Design the piece that joins a Ø130 rotary drive to a square cylinder barrel and brings air to the cylinder.

Measure from its rear face, seen from the front, top up; angles run clockwise from the top.
- Rear: the drive's Ø55.95 boss enters 4 mm. A ball bearing in it needs 0.4 mm of room beyond the boss. Six M6 screws on radius 57.5, at 0°, 60° and so on, come from the front. A Ø4 dowel sits at 150° on the same radius.
- Front, at 17.5 mm: an 85 mm square barrel with a Ø46 x 3 recess and an O-ring needing 1.15 mm. It has M6 threads at (±33, ±26), a Ø4 dowel at (25.5, −18.5) and a Ø4 air duct at (−25.5, 18.5), sealed by a 4 x 1.5 O-ring.
- A Ø39.2 shaft collar turns inside from 4 to 11.5 mm. Its seal needs a Ø40 bore and lies between 5.5 and 9.5 mm.
- Two G1/8 ports on the rim: one to the duct, one to the bore ahead of the collar.
- 8 bar; pulls of 3.7 kN. Quantity: 1,500 a year.

Nearly every surface is round, so the flange is turned from 6061-T6 bar and then drilled from both faces and the rim. At this volume that beats a casting tool, and bar is tight against air.

Two screw patterns cross in 17.5 mm. The four barrel screws are sunk in the rear face and the six drive screws in the front, 6.5 deep. The nearest counterbores keep 6 mm of metal between them, and the drive screws' heads clear the barrel's flank.

The ports sit 9 mm from the rear, 25° each side of the top. A straight hole from there would open at the shaft's seal. The feed therefore leans 6° forward, and over 45 mm that moves it 4.7 mm, to 13.7, just past the collar. From the other port a hole runs down to meet the duct.

A G1/8 fitting seals under its shoulder, and across a 14 mm shoulder the round rim falls away 0.4 mm, so on the bare rim it would leak. Each port therefore opens on a flat milled across the rim, 0.6 deep, which is 17.6 mm wide. That is just deeper than the front edge's 0.5 chamfer, so the flat runs out cleanly through both faces. The thread's depth counts from the flat.

The rear recess is 4.4 deep, which gives the bearing its 0.4 mm. The front pilot is Ø45.95 and 1.85 long, so the O-ring keeps its 1.15.

The model, in CadQuery:

```python
"""Flange."""

import math
import cadquery as cq

BORE = 40
SLIP = 0.05  # play of a pilot, taken off the male side
G18_D, G18_CORE = 9.73, 8.8  # G1/8 port to ISO 228
M6_HOLE, M6_SEAT_D, M6_SEAT_DEPTH = 6.6, 11, 6.5  # clearance hole and counterbore of a cap screw
DRILL_POINT, MOUTH = 140, 0.3  # point angle, and the chamfer of a hole's mouth
DOWEL_SLIP = 4.1
DOWEL_HOLE = 6
CORD_ROOM = 1.15
FLOAT = 0.4
DRUM_D = 130
FLANGE_L = 17.5
BOSS_D = 56
BOSS_L = 4
HOUSING_SCREW_R = 57.5
HOUSING_SCREW_ANGLES = range(0, 360, 60)
HOUSING_DOWEL_ANGLE = 150
STROKE_PORT_Z, STROKE_PORT_ANGLE, PORT_CHAMFER_D = 9, 25, 11.5
PORT_TAP, PORT_DRILL = 8, 10.5
PORT_FLAT = 0.6  # depth of the flat that a fitting seals on; it must exceed the rim's chamfers
DUCT_D, DUCT_AT, DUCT_SEAT_D = 4, (-25.5, 18.5), 7  # the duct to the front chamber
FEED_SLANT = 6  # the hole to the rear chamber leans forward, past the shaft's seal
CORNER_SCREWS = [(i * 33, k * 26) for i in (-1, 1) for k in (-1, 1)]
BARREL_DOWEL = (25.5, -18.5)
PILOT_D = 46
PILOT_SEAT = 3
PILOT_L = PILOT_SEAT - CORD_ROOM
PILOT_R = (PILOT_D - SLIP) / 2
FRONT_Z = FLANGE_L + PILOT_L

# (radius, z) points of the turned contours, with their chamfers
FLANGE_OUT = [
    (DRUM_D / 2 - 0.3, 0),
    (DRUM_D / 2, 0.3),
    (DRUM_D / 2, FLANGE_L - 0.5),
    (DRUM_D / 2 - 0.5, FLANGE_L),
    (PILOT_R, FLANGE_L),
    (PILOT_R, FRONT_Z - 0.4),
    (PILOT_R - 0.4, FRONT_Z),
]
FLANGE_IN = [
    (BOSS_D / 2 + 0.5, 0),
    (BOSS_D / 2, 0.5),
    (BOSS_D / 2, BOSS_L + FLOAT),
    (BORE / 2 + 0.5, BOSS_L + FLOAT),
    (BORE / 2, BOSS_L + FLOAT + 1.2),
    (BORE / 2, FRONT_Z - 0.3),
    (BORE / 2 + 0.3, FRONT_Z),
]


def polar(r, angle):
    """A place on a bolt circle; the angle counts from the top."""
    return r * math.sin(math.radians(angle)), r * math.cos(math.radians(angle))


def spun(points):
    """The solid that a closed (radius, z) outline sweeps about Z."""
    return cq.Workplane("XZ").polyline(points).close().revolve(360, (0, 0, 0), (0, 1, 0))


def point(d):
    """Length of a drill's point."""
    return d / 2 / math.tan(math.radians(DRILL_POINT / 2))


def drilled(plane, d, depth, mouth=0.0):
    """A blind hole from the plane downward."""
    rim = [(d / 2 + mouth, 1), (d / 2 + mouth, 0), (d / 2, -mouth)] if mouth else [(d / 2, 1)]
    hole = spun([(0, 1), *rim, (d / 2, -depth), (0, -depth - point(d))])
    return hole.val().moved(cq.Location(plane))


def tapped(plane, d, core, depth, drill, mouth):
    """A blind tapped hole from the plane downward."""
    r = d / 2
    hole = spun([
        (0, 1),
        (r + mouth, 1),
        (r + mouth, 0),
        (r, -mouth),
        (r, -depth),
        (core / 2, -depth),
        (core / 2, -drill),
        (0, -drill - point(core)),
    ])
    return hole.val().moved(cq.Location(plane))


def face_at(z, way, spot=(0, 0)):
    """A place on the end face at z that looks forward (1) or back (-1)."""
    return cq.Plane(origin=(*spot, z), xDir=(1, 0, 0), normal=(0, 0, way))


def rim_at(z, angle, sunk=0.0):
    """A place on the drum, with Z pointing outward."""
    return cq.Plane(
        origin=(*polar(DRUM_D / 2 - sunk, angle), z),
        xDir=(0, 0, 1),
        normal=(*polar(1, angle), 0),
    )


HOUSING_SCREWS = [polar(HOUSING_SCREW_R, a) for a in HOUSING_SCREW_ANGLES]
HOUSING_DOWEL = polar(HOUSING_SCREW_R, HOUSING_DOWEL_ANGLE)


def flange_feeds():
    """Mouth and depth of the two holes that are drilled through the stroke ports: down to the duct, and aslant to the bore."""
    top = math.sqrt((DRUM_D / 2) ** 2 - DUCT_AT[0] ** 2)
    down = cq.Plane(origin=(DUCT_AT[0], top, STROKE_PORT_Z), xDir=(1, 0, 0), normal=(0, 1, 0))
    port = rim_at(STROKE_PORT_Z, STROKE_PORT_ANGLE)
    slant = math.radians(FEED_SLANT)
    aslant = cq.Plane(
        origin=port.origin,
        xDir=(*polar(math.sin(slant), STROKE_PORT_ANGLE), math.cos(slant)),
        normal=(*polar(math.cos(slant), STROKE_PORT_ANGLE), -math.sin(slant)),
    )
    return [(down, top - DUCT_AT[1] + 1), (aslant, (DRUM_D - BORE) / 2 + 2)]


flange = spun(FLANGE_OUT + FLANGE_IN[::-1])

for face, screws in ((face_at(FLANGE_L, 1), HOUSING_SCREWS), (face_at(0, -1), CORNER_SCREWS)):
    flange = (
        flange.copyWorkplane(cq.Workplane(face))
        .pushPoints(screws)
        .cboreHole(M6_HOLE, M6_SEAT_D, M6_SEAT_DEPTH)
        .pushPoints(screws)
        .cskHole(M6_HOLE, M6_SEAT_D + 2 * MOUTH, 90)
    )

for place in (face_at(0, -1, HOUSING_DOWEL), face_at(FLANGE_L, 1, BARREL_DOWEL)):
    flange = flange.cut(drilled(place, DOWEL_SLIP, DOWEL_HOLE, MOUTH))

duct = face_at(FLANGE_L, 1, DUCT_AT)
flange = flange.cut(cq.Workplane(duct).circle(DUCT_SEAT_D / 2).extrude(-CORD_ROOM))
flange = flange.cut(drilled(duct, DUCT_D, FLANGE_L - STROKE_PORT_Z + 1))

for side in (-1, 1):
    port = rim_at(STROKE_PORT_Z, side * STROKE_PORT_ANGLE, PORT_FLAT)
    flat = cq.Workplane(port).box(2 * FLANGE_L, DRUM_D / 2, 2 * PORT_FLAT, centered=(True, True, False))
    flange = flange.cut(flat)
    flange = flange.cut(tapped(port, G18_D, G18_CORE, PORT_TAP, PORT_DRILL, (PORT_CHAMFER_D - G18_D) / 2))

for mouth, depth in flange_feeds():
    flange = flange.cut(drilled(mouth, DUCT_D, depth))

result = flange
```
